A lamp shines in the middle of the robot's chest, and we need the lens over it. It should stand out as a shallow dome, and it must take a push of 133 N on its tip without moving in toward the circuit board.

Measure along the lamp's axis from the back face of the trim ring, forward positive. The ring has a bore of 16.5 and ends at +4.2. Behind it the bezel's bore is 21.6. A cup in the body closes this space with a flat floor at −5.2, which has a hole of 12 for the light. The LED, 5 mm across, ends 4.5 behind that floor. Ring and cup are brought together from front and back with the lens between them. Indoor use; 200,000 a year.

The push has to reach the cup's floor, so the lens carries its own skirt. From a shoulder behind the ring the skirt runs back 5.2 to the floor, 20.2 across outside and 17.1 inside at its foot. That ring has 91 mm², and 133 N press on it with 1.5 MPa. The shoulder, 1.5 thick, sees about 1.7 MPa in shear.

The same shoulder keeps the lens from coming out: it is 19.9 across behind a bore of 16.5. Nothing is glued.

In front, a body of 16.1 passes through the ring and ends in a dome whose tip stands 7.7 ahead of the datum. Dome, side wall and skirt are all about 1.6 thick, so the part cools evenly and shows no sinks.

The material is tinted polycarbonate, for its toughness. It is injection moulded and gated at the foot of the skirt, out of sight.

The part in CadQuery (millimetres):

```python
"""Chest lens. Z runs forward along the lamp's axis; z = 0 lies 1.2 in front of the trim ring's back face."""

import math

import cadquery as cq

BEZEL_Y = (-42, -36.5, -33.3)
LENS_D = 16.1
LENS_TIP = -46
RING_SEAT, RING_FLANGE = -39.5, (21.4, 1.2)
CUP_FLOOR = (-33.1, -31.6)

r, seat = LENS_D / 2, -RING_FLANGE[1]
edge, tip, foot = RING_SEAT - BEZEL_Y[0], RING_SEAT - LENS_TIP, RING_SEAT - CUP_FLOOR[0]


def dome_mid(apex, x, z):
    """Midpoint of the arc that leaves (0, apex) level and ends at (x, z)."""
    h = apex - z
    radius = (x**2 + h**2) / (2 * h)
    a = math.atan2(h, x)
    return (radius * math.sin(a), apex - radius * (1 - math.cos(a)))


result = (
    cq.Workplane("XZ")
    .moveTo(0, tip)
    .threePointArc(dome_mid(tip, r, edge), (r, edge))
    # the skirt stands in the abdomen's cup
    .lineTo(r + 0.06, seat)
    .lineTo(r + 1.9, seat)
    .lineTo(r + 2.05, foot)
    .lineTo(r + 0.5, foot)
    .lineTo(r + 0.3, seat - 1.5)
    .lineTo(r - 1.5, seat - 1.5)
    .lineTo(r - 1.6, edge - 0.6)
    .threePointArc(dome_mid(tip - 1.6, r - 1.6, edge - 0.6), (0, tip - 1.6))
    .close()
    .revolve(360, (0, 0, 0), (0, 1, 0))
)
```
